- Hinge pin for the unpowered ankle of a walking exoskeleton.
- Fork on the foot: 25 mm over its cheeks, 13.2 mm slot, 10 mm holes.
- Leg strut in the slot: 11 mm thick, with two flanged bronze bushes of 10 mm bore, 13 mm over the flanges.
- Load: about 5 kN across the pin, when a 100 kg wearer leans on the ball of the foot against the ankle's stop.
- Swings up to 45° at every step. Indoors, wiped with disinfectant, no regular greasing.
- Dealers must get it out with simple tools, without damage.
- 200 a year.

Bending decides, not shear. Half of 5 kN acts in each cheek, about 6.8 mm from the centre of its half of the strut: 2,500 × 6.8 = 17 Nm. On 9.96 mm diameter that is 17,000 / 97 = 175 MPa. Stainless 303 yields at about 240, so the pin holds with a modest margin; I would test it. Shear is only about 32 MPa. The steel turns easily and stands the disinfectant bare.

The diameter leaves 0.04 mm in the 10 mm bores. A head 13 mm across and 1.5 thick stops one side. On the other, a groove of 8 mm diameter takes an E-clip to DIN 6799, which a screwdriver pushes off. From head to groove there are 25.1 mm, so the fork keeps at least 0.1 mm of play and isn't pinched. A chamfer leads the pin through the bushes.

The model, in build123d:

```python
"""Ankle pin."""

from build123d import *

FORK_W = 25


def turned(profile):
    """A body of revolution about Z from (radius, z) points."""
    with BuildPart() as part:
        with BuildSketch(Plane.XZ):
            Polygon(*profile, align=None)
        revolve(axis=Axis.Z)
    return part.part


PIN_GRIP, PIN_R = FORK_W + 0.1, 4.98

groove = -PIN_GRIP - 1.1  # for an E-clip DIN 6799 8

result = turned([(0, groove - 1.5), (PIN_R - 0.5, groove - 1.5), (PIN_R, groove - 1), (PIN_R, groove), (4, groove), (4, -PIN_GRIP), (PIN_R, -PIN_GRIP), (PIN_R, 0), (6.5, 0), (6.5, 1.5), (0, 1.5)])
```
